Two small air cylinders raise the arm of a pipe robot; each needs a piston, 300 a year in all.

- Cylinder: hard-anodised aluminium, 20 mm bore (19.96 after coating), 19 mm of stroke. The front floor, at the end of the stroke, stops the piston. From this floor a room 15 mm wide, on the spring's axis, runs on forward; its first 12 mm hold only spring and rod.
- Air behind it at up to 9.5 bar: 286 N after seal drag.
- Return spring in front: 14.5 mm outside, 11.7 mm inside. Its axis lies 2.4 mm from the cylinder's and must stay there.
- Push rod in front: 6 mm wide, ending in an M5 x 0.5 thread 5 mm long. Its axis lies 3.4 mm from the cylinder's, on the same side as the spring's.
- Seal: O-ring 17.5 x 1.5.
- The cylinder may run nearly dry, and some damp gets in.

The rod pushes 3.4 mm off the axis, so 286 N puts about 1 N m of tilt on the piston and presses its edge on the bore. Phosphor bronze slides on the hard-anodised wall with little grease and doesn't rust.

The rim is 19.9 mm wide and 4.5 mm long, enough for the O-ring's 2 mm groove and a land on each side. The groove's root of 17.5 mm squeezes the ring by about 18 %.

In front stands a nose 11 mm wide and 5 mm long, centred on the spring's axis. It fills the coil with 0.35 mm of play all round, and so holds the spring in place. The nose also gives depth for the rod's thread, tapped 6 mm deep.

Rim and groove are turned. The nose and thread lie off the axis and are cut on the mill.

The part in build123d (millimetres):

```python
"""Piston. z from the spring's seat, rearward; that face meets the cylinder's floor at full stroke"""

from math import hypot, radians, tan
from typing import NamedTuple
from build123d import *

COATED_RUN = 0.1  # running fit in a hard-anodised bore, off the piston's diameter; the coat closes the bore by 0.04
LEAD = 0.4
COARSE = {2.5: 0.45, 3: 0.5, 4: 0.7, 5: 0.8, 6: 1}
POINT = 140
SEAL_W, SEAL_DEPTH = 2, 1.2  # groove for an O-ring of 1.5 mm cord
PISTON_X, PISTON_Z, PISTON_D = 17.3, -15.8, 20
ROD_X = 18.7
ROD_Z = -18.9
ROD_OFFSET = hypot(ROD_X - PISTON_X, ROD_Z - PISTON_Z)
SPRING_OFFSET = 2.4  # from a piston's axis toward its rod, where the widest spring clears both the bore and a hollow between the two cylinders
NOSE_D = 11
PISTON_L = 4.5
PISTON_NOSE = 5
PISTON_RING = 1.25
ROD_SCREW_D, ROD_SCREW_PITCH, ROD_SCREW_L = 5, 0.5, 5


class Drilling(NamedTuple):
    """A hole from its mouth along a direction. kind: drill, flat (flat bottom), ream, bore, tap or sink."""
    kind: str
    at: tuple
    along: tuple
    d: float
    depth: float
    through: bool = False
    fine: float = 0
    point: float = POINT

    @property
    def pitch(self):
        return self.fine or COARSE[self.d]


def outline(*corners):
    """A closed outline of corners (u, v), or (u, v, size) with a chamfer, or a radius if the size is negative."""
    with BuildSketch() as sketch:
        Polygon(*[c[:2] for c in corners], align=None)
        for u, v, size in (c for c in corners if len(c) > 2):
            corner = sketch.vertices().sort_by_distance((u, v, 0))[0]
            chamfer(corner, size) if size > 0 else fillet(corner, -size)
    face = sketch.face()
    return face if face.normal_at().Z > 0 else -face


def section(*corners):
    """Half the section of a round piece about z, from corners (diameter, z)."""
    return Plane.XZ * outline(*[(c[0] / 2, *c[1:]) for c in corners])


def groove(outer, root, at, width):
    """Corners of a groove, with z rising."""
    return [(outer, at), (root, at), (root, at + width), (outer, at + width)]


def holes(drillings):
    """What the drillings take away."""
    solids = []
    for h in drillings:
        core = h.d - h.pitch if h.kind == "tap" else h.d
        tip = core / 2 / tan(radians(h.point / 2))
        if h.kind == "sink":
            rows = [(h.d, 0), (h.d - 4, 2), (0, 2)]
        elif h.through or h.kind in ("flat", "bore"):
            rows = [(h.d, 0), (h.d, h.depth), (0, h.depth)]
        elif h.kind == "ream":
            rows = [(h.d, 0), (h.d, h.depth), (h.d - 0.2, h.depth), (h.d - 0.2, h.depth + 0.6), (0, h.depth + 0.6)]
        elif h.kind == "tap":
            rows = [(h.d, 0), (h.d, h.depth), (core, h.depth), (core, h.depth + 2 * h.pitch), (0, h.depth + 2 * h.pitch + tip)]
        else:
            rows = [(h.d, 0), (h.d, h.depth), (0, h.depth + tip)]
        solids.append(Plane(h.at, z_dir=h.along) * Solid.revolve(section((0, 0), *rows), 360, Axis.Z))
    return solids


Z = (0, 0, 1)
PISTON_HOLE = Drilling("tap", (ROD_OFFSET, 0, -PISTON_NOSE), Z, ROD_SCREW_D, ROD_SCREW_L + 1, fine=ROD_SCREW_PITCH)


def piston_corners():
    d = PISTON_D - COATED_RUN
    return [(d, 0, LEAD), *groove(d, PISTON_D - 2 * SEAL_DEPTH - 0.1, PISTON_RING, SEAL_W), (d, PISTON_L, LEAD), (0, PISTON_L)]


with BuildPart() as piston:
    revolve(section((0, 0), *piston_corners()), Axis.Z)
    with BuildSketch():
        with Locations((SPRING_OFFSET, 0)):
            Circle(NOSE_D / 2)
    extrude(amount=-PISTON_NOSE)
    add(holes([PISTON_HOLE]), mode=Mode.SUBTRACT)

result = piston.part
```
